- Job: hold the outboard end of a pivot pin on which a wheel rocker of a small AGV swings. The pin's other end is clamped in a web.
- Datum: the pin's axis, 40 mm above the steel chassis floor on which this part stands.
- Pin: its end is 24.96 mm in diameter and 11 mm long. The part sits in the middle of that length, and may end up 2 mm off along the pin after it is fixed.
- The pin must line up with a 15 mm hole in the web, whose outer face is 67.4 mm away on the side rockers.
- Load: 0.8 kN, mainly vertical and upward from the pin, on which the chassis hangs, with small swings of ±2.3°. The web takes all thrust along the pin.
- Room: 120 mm wide along the floor, 85 mm high.
- Indoors, damp and dusty.
- 600 a year.

The lug only has to carry a vertical load and let the pin slide, so a flat plate is enough. It is laser-cut from 5 mm S355 and welded to the floor along its 70 mm foot.

With 5 mm of plate on an 11 mm journal, 3 mm is left at each side. That absorbs the 2 mm of placing error. The 25 mm hole is reamed in line with the web's hole after welding, because weld distortion would otherwise bind the pin. The program shows the finished hole; the laser must cut it at 24 mm, to leave the reamer 0.5 mm a side.

Bearing pressure is 800 / (25 x 5) = 6.4 MPa. Above the axis the plate tapers at 50° and ends 24 mm up, leaving 11.5 mm of steel over the hole. The pin presses up against this strip. Taken as a beam across the hole, it bends at (800 x 25 / 4) / (5 x 11.5² / 6) = 45 MPa, far below the 355 MPa at which S355 yields. The full width is kept below the axis, where the load pulls on the weld.

The part in build123d (millimetres):

```python
"""Pivot lug, drawn lying flat: z is the pin's axis, and y points up from the floor. The pin's journal slides in it, so the lug may stand 2 off its place after welding."""

from build123d import *

PLATE = 5
PAN_Z = 30
PAN_TOP = PAN_Z + PLATE
LUG_W = 70
WHEEL_D = 150
AXLE_Z = WHEEL_D / 2
JOURNAL_D = 25
PIVOT_H = AXLE_Z - PAN_TOP

with BuildPart() as lug:
    with BuildSketch():
        Rectangle(LUG_W, PIVOT_H, align=(Align.CENTER, Align.MAX))
        Trapezoid(LUG_W, 24, 50, align=(Align.CENTER, Align.MIN))
        Circle(JOURNAL_D / 2, mode=Mode.SUBTRACT)
    extrude(amount=PLATE)

result = lug.part
```
